A welding robot keeps its position memory alive with a small battery board on the back of its turret. Please design the lid over it.

Datum is the middle of a milled upright pad, about 126 mm wide and 118 high. The board, 84 × 72 × 1.6 mm, sits 4 mm off the pad with its middle 12 mm below datum, and carries two AA cells, 14.5 mm thick, in low holders. Leads come out of the pad 38 mm above datum through a rubber bush 24 mm across. The pad has four M4 threads, 56 mm to each side and 38 mm above and below datum.

Spatter and dust must stay out. Cells are changed in service, so the lid comes off from behind with a hand tool. Keep it shallow, as the arm's rear end swings down close to it. We build 400 robots a year.

Board and cells reach 4 + 1.6 + 14.5 = 20.1 mm from the pad. I make the room 23 mm deep, which leaves 2.9 mm for the holders, and the lid 27 mm deep outside.

It is sand cast in A356: 4 mm walls stand up to spatter and knocks, and the pattern is a plain box with draft. The outline, 124 × 114 mm, stays on the pad. The rim is faced flat for a bead of sealant.

The screws sit close to the side walls. Round each I leave a solid column, which stays at least 6 mm clear of the board, and mill a 9 mm notch into it from the side, down to a lug 5 mm thick. An M4 head, 7 mm across, goes in with its key, and a short screw is enough. The notches lie outside the sealed room, so the screw holes need no seals.

The model, in build123d:

```python
"""Battery cover, laid flat on its rim: the origin is the middle of the pad, x runs across it, y up it and z away from it."""

import math
from typing import NamedTuple
from build123d import *

UP = (0, 0, 1)
FAR = (0, 1, 0)
REAR = (1, 0, 0)
PITCH = {3: 0.5, 4: 0.7, 5: 0.8, 6: 1, 8: 1.25, 10: 1.5, 12: 1.75, 16: 2}
CLEARANCE = {3: 3.4, 4: 4.5, 5: 5.5, 6: 6.6, 8: 9, 10: 11, 12: 13.5, 16: 18}
DRAFT = 1.2  # degrees, on all sand castings
STOCK = 3  # on cast faces that are machined
LEAD_IN = 0.6  # chamfer at the mouth of every seat


class Holes(NamedTuple):
    """Like holes: their mouths, the way out of the metal, and how they are cut (drill, tap, ream or bore)."""
    at: list
    out: tuple
    d: float
    depth: float
    kind: str = "drill"
    seat: tuple = ()  # counterbore or spot face over the mouth: diameter, height
    through: bool = False
    fine: float = 0  # pitch of a fine thread


def facing(at, out):
    """A plane through a point that looks along out."""
    return Plane(origin=at, x_dir=FAR if abs(out[0]) > 0.1 else REAR, z_dir=out)


BATTERY_W = 124
BATTERY_H = 114
BATTERY_DEPTH = 27
COVER_WALL = 4
BATTERY_SCREWS = [(sx * 56, sy * 38) for sx in (1, -1) for sy in (1, -1)]
COVER_LUG, NOTCH_W = 5, 9  # cast covers are screwed down in milled notches, on a bead of sealant that is left off
BATTERY_COVER_BOLTS = Holes([(x, y, COVER_LUG) for x, y in BATTERY_SCREWS], UP, CLEARANCE[4], COVER_LUG, through=True)


def outline(points):
    """A polygon with a radius at the corners that name one."""
    with BuildSketch() as sketch:
        Polygon(*[p[:2] for p in points], align=None)
        for x, y, radius in (p for p in points if len(p) == 3):
            fillet(sketch.vertices().sort_by_distance((x, y, 0))[0], radius)
    return sketch.sketch


def oblong(x0, x1, y0, y1, radius):
    return outline([(x0, y0, radius), (x1, y0, radius), (x1, y1, radius), (x0, y1, radius)])


def mound(sketch, z0, z1, edge=0, draft=DRAFT):
    """A sketch drawn with draft from z0 to z1, its far edge rounded."""
    with BuildPart() as block:
        extrude(sketch, abs(z1 - z0), taper=draft)
        if edge:
            fillet(block.edges().group_by(Axis.Z)[-1], edge)
    return Pos(0, 0, z0) * (block.part if z1 > z0 else block.part.mirror(Plane.XY))


def turned(profile):
    """A turned profile, revolved about z."""
    with BuildPart() as piece:
        with BuildSketch(Plane.XZ) as half:
            Polygon(*[(p[0] / 2, p[1]) for p in profile], align=None)
            for d, z, size in (p for p in profile if len(p) == 3):
                corner = half.vertices().sort_by_distance((d / 2, z, 0))[0]
                if size > 0:
                    chamfer(corner, size)
                else:
                    fillet(corner, -size)
        revolve(axis=Axis.Z)
    return piece.part


def drill(*patterns):
    """Cuts these holes into the piece being built; a blind thread has its core hole three pitches deeper."""
    for holes in patterns:
        end, pitch = -holes.depth - 0.5 * holes.through, holes.fine or PITCH.get(holes.d)
        side = [(holes.seat[0], holes.seat[1]), (holes.seat[0], 0)] if holes.seat else []
        if holes.depth:
            side += [(holes.d + 2 * LEAD_IN, 0), (holes.d, -LEAD_IN)] if holes.kind in ("bore", "ream") else [(holes.d, 0)]
            side += [(holes.d, end)]
        if holes.kind == "tap" and not holes.through:
            side += [(holes.d - pitch, end), (holes.d - pitch, end - 3 * pitch)]
        cutter = turned([(0, side[0][1]), *side, (0, side[-1][1])])
        add([facing(at, holes.out).location * cutter for at in holes.at], mode=Mode.SUBTRACT)


def notch(bolts, way, width=NOTCH_W):
    """Mills an open notch down to each screw's lug, outward along x (way 0) or y (way 1)."""
    for at in bolts.at:
        with BuildSketch(Plane.XY.offset(at[2])) as slot:
            outward = [math.copysign(10, at[k]) * (k == way) for k in (0, 1)]
            SlotCenterPoint((at[0] + outward[0], at[1] + outward[1]), at[:2], width)
        extrude(slot.sketch, 45, mode=Mode.SUBTRACT)


def battery_cover_body():
    return mound(oblong(-BATTERY_W / 2, BATTERY_W / 2, -BATTERY_H / 2, BATTERY_H / 2, 9), -STOCK, BATTERY_DEPTH, 5)


def battery_cover_room():
    w, h = BATTERY_W / 2 - COVER_WALL, BATTERY_H / 2 - COVER_WALL
    with BuildPart() as room:
        add(mound(oblong(-w, w, -h, h, 5), -STOCK, BATTERY_DEPTH - COVER_WALL))
        add([mound(oblong(x - 8, x + 8, y - 8, y + 8, 4), BATTERY_DEPTH, -STOCK) for x, y in BATTERY_SCREWS], mode=Mode.SUBTRACT)
        fillet(room.edges().group_by(Axis.Z)[-1], 2)
    return room.part


with BuildPart() as cover:
    add(battery_cover_body())
    add(battery_cover_room(), mode=Mode.SUBTRACT)
    split(bisect_by=Plane.XY)
    notch(BATTERY_COVER_BOLTS, 0)
    drill(BATTERY_COVER_BOLTS)

result = cover.part
```
